We need 6,000 road wheels a year for a desk robot. A pupil should be able to pull one off by hand, yet it must stay on in play.

Measure along the axle from the back of the hub's flange, outward positive. The flange is 9 mm across and ends at 1.1. A peg follows to 4.5, round at 4.6 mm with two flats 3.8 mm apart. Behind the flange the neck is 5.6 mm across. The body's wall stands at −1.6.

The tyre is a bought O-ring, 24 × 2.5 mm. Its middle belongs at 1.55, and it must measure 30 mm over the outside. The wheel arch is 32 mm across, and you may go outward to 11.

The hub delivers up to 47 mN·m. A hand leaning on the robot puts up to 21 N on the tyre. Floors are dry and dusty.

Grip, torque and removal each get their own feature in one ABS moulding.

The tyre's groove has a floor 25.1 mm across, so the O-ring is stretched by 4.6% and stays put. The rim keeps about 1.2 mm under the groove. Slides form the groove, because it faces outward.

A closed boss takes the hub's peg with 0.05 mm of play, and its flats carry the torque. Two fingers, 3.4 mm wide and 1 mm thick, reach back past the flange and catch behind it with barbs of 0.3 mm. With about 5 mm of free length they strain by 1.5 × 1 × 0.3 / 5² = 1.8%, which ABS stands. The barbs lead in at 30° and hold at 55°, so the wheel goes on more easily than it comes off.

The outer face is domed by 1.4 mm and has one round opening of 5.4 mm with a blended rim.

The model, in FreeCAD:

```python
"""Wheel. z runs outward from its inner face, which lies 1.15 behind the back of the hub's flange."""

import math
import FreeCAD as App
import Part
from FreeCAD import Vector

AXLE_Z = 15  # height of the axle over the floor: the tyre's outer radius
WALL = 1.4
DRAFT = 0.6
MOTOR_X = 15.8
BOSS_END = 13.6
RUN = 0.1
FLOAT = 0.15
HUB_W = BOSS_END + FLOAT
HUB_D = 4.6
HUB_FLATS = 3.8
FLANGE_D = 9
FLANGE_AT = 1.2
FLANGE_T = 1.1
WHEEL_X, WHEEL_R, WHEEL_W, DOME = 29.6, 14.5, 6.5, 1.4
TYRE_CORD, TYRE_W = 2.45, 2.7  # O-ring 24 x 2.5, stretched
RECESS_R = 8.3
RECESS_D = 5.4
RECESS_BLEND = 0.8
FINGER_W, FINGER_T, BARB, BARB_HOLD, BARB_LEAD = 3.4, 1, 0.3, 55, 30  # two fingers catch behind the hub's flange: on with 10 N, off with 30


def polyline(*points):
    """A wire through points given as radius and z."""
    return Part.makePolygon([Vector(x, 0, z) for x, z in points])


def arc(start, middle, end):
    """An arc through three points given as radius and z."""
    return Part.Arc(*[Vector(x, 0, z) for x, z in (start, middle, end)]).toShape()


def turn(*parts):
    """The solid that a closed profile sweeps round the z axis."""
    edges = [edge for part in parts for edge in part.Edges]
    return Part.Face(Part.Wire(edges)).revolve(Vector(0, 0, 0), Vector(0, 0, 1), 360)


def rib(x, y, root, tip, draft=DRAFT):
    """A drafted rib along z, between x and y at its tip, which is its lower end."""
    grow = (root - tip) * math.tan(math.radians(draft))
    wedge = Part.makeWedge(x[0], tip, -y[1], -y[1] - grow, x[0] - grow,
                           x[1], root, -y[0], -y[0] + grow, x[1] + grow)
    return wedge.rotated(Vector(0, 0, 0), Vector(1, 0, 0), 90)


def flatted_peg(play, start, end):
    """The hub's peg, or with play the wheel's socket: round between two flats."""
    peg = Part.makeCylinder((HUB_D + play) / 2, end - start, Vector(0, 0, start))
    flats = Part.makeBox(HUB_FLATS + play, 2 * HUB_D, end - start, Vector(-(HUB_FLATS + play) / 2, -HUB_D, start))
    return peg.common(flats)


def wheel_hollow():
    """The room inside the rim, round the boss and the two fingers, and the socket for the hub."""
    hook = MOTOR_X + HUB_W + FLANGE_AT - WHEEL_X
    boss, rim, r, root = hook + FLANGE_T, AXLE_Z - TYRE_CORD - 1.2, FLANGE_D / 2, WHEEL_W + DOME - 1
    crest = hook - BARB / math.tan(math.radians(BARB_HOLD))
    tip = crest - 0.15 - BARB / math.tan(math.radians(BARB_LEAD))
    hollow = turn(
        polyline((3.4, WHEEL_W + DOME - 1.65), (3.35, boss), (0, boss), (0, 0), (rim + 0.1, 0), (rim, WHEEL_W - 0.85)),
        arc((rim, WHEEL_W - 0.85), (7.5, WHEEL_W + DOME - 2.05), (3.4, WHEEL_W + DOME - 1.65)),
    )
    # fingers
    fingers = turn(polyline(
        (r - 0.06, root), (r, hook), (r - BARB, crest), (r - BARB, crest - 0.15), (r, tip),
        (r + FINGER_T - 0.07, tip), (r + FINGER_T, root), (r - 0.06, root),
    ))
    fingers = fingers.common(rib((-FINGER_W / 2, FINGER_W / 2), (-2 * r, 2 * r), root, 0))
    socket = flatted_peg(RUN / 2, boss, WHEEL_W + DOME - WALL)
    return hollow.cut(fingers).fuse(socket).removeSplitter()


# the dome is level at the axis and runs smoothly into the round at its edge
top = WHEEL_W + DOME
edge_r = WHEEL_R - 0.7
dome_r = (edge_r ** 2 + DOME ** 2) / (2 * DOME)
slope = math.asin(edge_r / dome_r)
dome_middle = (dome_r * math.sin(slope / 2), top - dome_r * (1 - math.cos(slope / 2)))

tangent = Vector(math.cos(slope), 0, -math.sin(slope))
chord = Vector(0.7, 0, -0.7)
along = Vector(chord).normalize()
round_middle = Vector(edge_r, 0, WHEEL_W) + (tangent + along) * (chord.Length / (2 * (1 + tangent.dot(along))))

# groove for the tyre
groove_x = AXLE_Z - TYRE_CORD / 2
groove_low, groove_high = TYRE_W - TYRE_CORD / 2, TYRE_W + TYRE_CORD / 2

wheel = turn(
    polyline((0, top), (0, 0), (WHEEL_R, 0), (WHEEL_R, groove_low), (groove_x, groove_low)),
    arc((groove_x, groove_low), (groove_x - TYRE_CORD / 2, TYRE_W), (groove_x, groove_high)),
    polyline((groove_x, groove_high), (WHEEL_R, groove_high), (WHEEL_R, WHEEL_W - 0.7)),
    arc((WHEEL_R, WHEEL_W - 0.7), (round_middle.x, round_middle.z), (edge_r, WHEEL_W)),
    arc((edge_r, WHEEL_W), dome_middle, (0, top)),
)
wheel = wheel.cut(wheel_hollow())
wheel = wheel.cut(Part.makeCylinder(RECESS_D / 2, DOME + 2, Vector(RECESS_R, 0, WHEEL_W - 2)))

# the recess's mouth in the dome
mouth = [
    edge for edge in wheel.Edges
    if edge.BoundBox.ZMin > WHEEL_W
    and all(abs(math.hypot(v.X - RECESS_R, v.Y) - RECESS_D / 2) < 0.001 for v in edge.Vertexes)
]
wheel = wheel.makeFillet(RECESS_BLEND, mouth)

result = wheel
Part.show(result)
```
